Inside a robot's head, a lamp board must stand close behind a dark visor, well ahead of the plate that carries it. The datum is a point midway across that plate's front face, upright and 6 mm thick. It has two 3.4 mm holes, one 30 mm right and 13 mm up, the other 30 mm left and 13 mm down, and is reached only from behind. The board, 166 x 34 x 1.6 mm, has holes on 96 x 20 mm about the datum, and its back must lie 73 mm ahead of the plate; a plug sits on its back, 10 mm below the middle, and two lamp cups bonded to its front stand 14 mm out. For repair everything leaves through a neck opening of about 104 x 110 mm. Loads are the board's own weight and handling. 150 brackets are made a year.

A tall, light stand with threads at both ends suits printing, in black ABS so that it doesn't reflect the lamps. It is built up from its foot, a plate of 116 x 40 x 4 mm, with all posts upright.

Four posts of 8 mm carry the board at its holes, 73 mm out. Alone they would be slender, so a 2.4 mm web ties them into an H. It stops 6 mm short of the board, to clear solder and plug. The posts have 2.3 mm pilot holes for tapping screws from the front. The foot's two bosses, 9 mm wide and 7 mm high, hold M3 heat-set inserts, because these screws are turned from behind and come out at each repair. The board's screws face the visor, so board and lamp cups leave with the bracket. Seen end on, they measure 40 x 88.6 mm together, a diagonal of 97 mm, so they pass the neck lengthwise.

The model, in build123d:

```python
"""Eye bracket. Four posts on a foot, tied by a web; it is screwed on from behind and comes out through the neck. The origin is the datum; seen from the front, x points right, y up and z ahead, out of the plate."""

from build123d import *

def grid(dx, dy, x=0, y=0):
    return [(x + i * dx / 2, y + j * dy / 2) for j in (-1, 1) for i in (-1, 1)]


UP = (Align.CENTER, Align.CENTER, Align.MIN)
RIB_T = 6
BRACKET_SCREWS = [(30, 13), (-30, -13)]
EYE_SCREWS = grid(96, 20)
EYE_BOARD_Y = 76
PILOT = 2.3

high, (x, y) = EYE_BOARD_Y - RIB_T / 2, EYE_SCREWS[-1]
with BuildPart() as bracket:
    with BuildSketch():
        RectangleRounded(2 * x + 20, 2 * y + 20, 6)
    extrude(amount=4)
    with Locations(*BRACKET_SCREWS):
        Cylinder(4.5, 7, align=UP)
        Cylinder(2, 7, align=UP, mode=Mode.SUBTRACT)  # M3 heat-set insert
    with BuildSketch():
        Rectangle(2 * x, 2.4)
        with GridLocations(2 * x, 0, 2, 1):
            Rectangle(2.4, 2 * y)
    extrude(amount=high - 6)
    with Locations(*EYE_SCREWS):
        Cylinder(4, high, align=UP)
    with Locations(*[(*p, high) for p in EYE_SCREWS]):
        CounterSinkHole(PILOT / 2, 1.6, depth=10, counter_sink_angle=90)

result = bracket.part
```
